The hood of a site machine has an arched top and upright sides, and this strip joins the two along the right edge. Take x forward from the front axle and z up from the ground. The top sheet ends 243 mm right of the centreline, its inside an arc of radius 1,763 about x -1270, z -990. The side skirt stands 300 mm right of the centreline, with its upper edge on an arc of the same radius about x -1282, z -1033. The strip runs from the hood's front at x -320 back to the rear face of a bulkhead, which leans back 15° from x -1110, z 120. It carries no load beyond knocks and a leaning hand, but stands in rain and is in full view. 200 a year.

The strip bridges 57 mm sideways and 45 mm down, so it is about 73 mm wide and slopes at 38°. A pressing would give the exact surface, but 200 a year don't pay for a tool. I cut it by laser from 2 mm DC01 and roll it.

Seen square to the sloping strip, an arc of 1,763 mm flattens to about 1,763 / cos 38.3° = 2,246 mm. I roll to 2,225 mm, as a plain cylinder about a slanted axis. Ordinary plate rolls make that at one setting. The exact section is part of an ellipse, whose radius falls from 2,246 mm in the middle to about 2,140 mm at the ends, and would need the rolls reset along the strip. The difference is small enough to close when the edges are welded to the top and the skirt and dressed flush.

The front end is cut square to the machine. The rear end follows the bulkhead's lean, so the hood finishes flush with its back. DC01 rolls and welds easily, and powder coating protects it.

The model, in FreeCAD:

```python
"""Right hood bevel, drawn in its own tilted frame.

The origin lies on the inner face at the top sheet's edge: x -784, z 705, 243 mm right of the centreline.
x runs forward and 16 degrees down, y up the slope toward the centreline, z out of the sheet.
"""

import FreeCAD as App
import Part
from FreeCAD import Vector
from math import atan2, cos, degrees, radians, sin, tan

SHEET = 2
FLOOR_Z, BODY_X, BODY_Y = 120, -320, 300
HEEL_X, LEAN = -1110, 15  # the bulkhead's back: its foot, and how far it leans toward the tail
BULKHEAD_TOP = 1240
HOOD_CENTRE, HOOD_R, HOOD_MIDDLE = (-1270, -990), 1763, 16  # inside of the rolled top; the middle of its arc lies 16 degrees forward
CREASE_Y = 243
BEVEL_DROP = 45
BEVEL_R = 2225  # rolled about a slanted axis, with one radius in place of an ellipse
X, Y = Vector(1, 0, 0), Vector(0, 1, 0)


def heading(a, b):
    return degrees(atan2(b[1] - a[1], b[0] - a[0]))


def lean_x(z):
    """x of the bulkhead's back at the height z."""
    return HEEL_X - (z - FLOOR_Z) * tan(radians(LEAN))


BEVEL_ANGLE = heading((0, 0), (BODY_Y - CREASE_Y, BEVEL_DROP))
HOOD = App.Placement(Vector(HOOD_CENTRE[0], 0, HOOD_CENTRE[1]), App.Rotation(Y, HOOD_MIDDLE))
BEVEL = HOOD * App.Placement(Vector(0, -CREASE_Y, HOOD_R), App.Rotation(X, BEVEL_ANGLE))


def make_right_hood_bevel():
    corners = [(HEEL_X, FLOOR_Z), (BODY_X, FLOOR_Z), (BODY_X, BULKHEAD_TOP), (lean_x(BULKHEAD_TOP), BULKHEAD_TOP)]
    points = [Vector(x, -CREASE_Y, z) for x, z in corners]
    bounds = Part.Face(Part.makePolygon(points + points[:1])).extrude(Vector(0, CREASE_Y - BODY_Y, 0))
    bounds = bounds.transformed(BEVEL.inverse().toMatrix())

    ends = [Vector(BEVEL_R * cos(radians(a)), -300, BEVEL_R * (sin(radians(a)) - 1)) for a in (70, 90, 110)]
    arc = Part.Arc(*ends).toShape()
    strip = arc.extrude(Vector(0, 600, 0)).common(bounds).Faces[0]

    # the sheet's thickness goes outward, toward +z
    normal = strip.normalAt(*strip.Surface.parameter(strip.CenterOfMass))
    return strip.makeOffsetShape(SHEET if normal.z > 0 else -SHEET, 1e-5, fill=True)


result = make_right_hood_bevel()
Part.show(result)
```
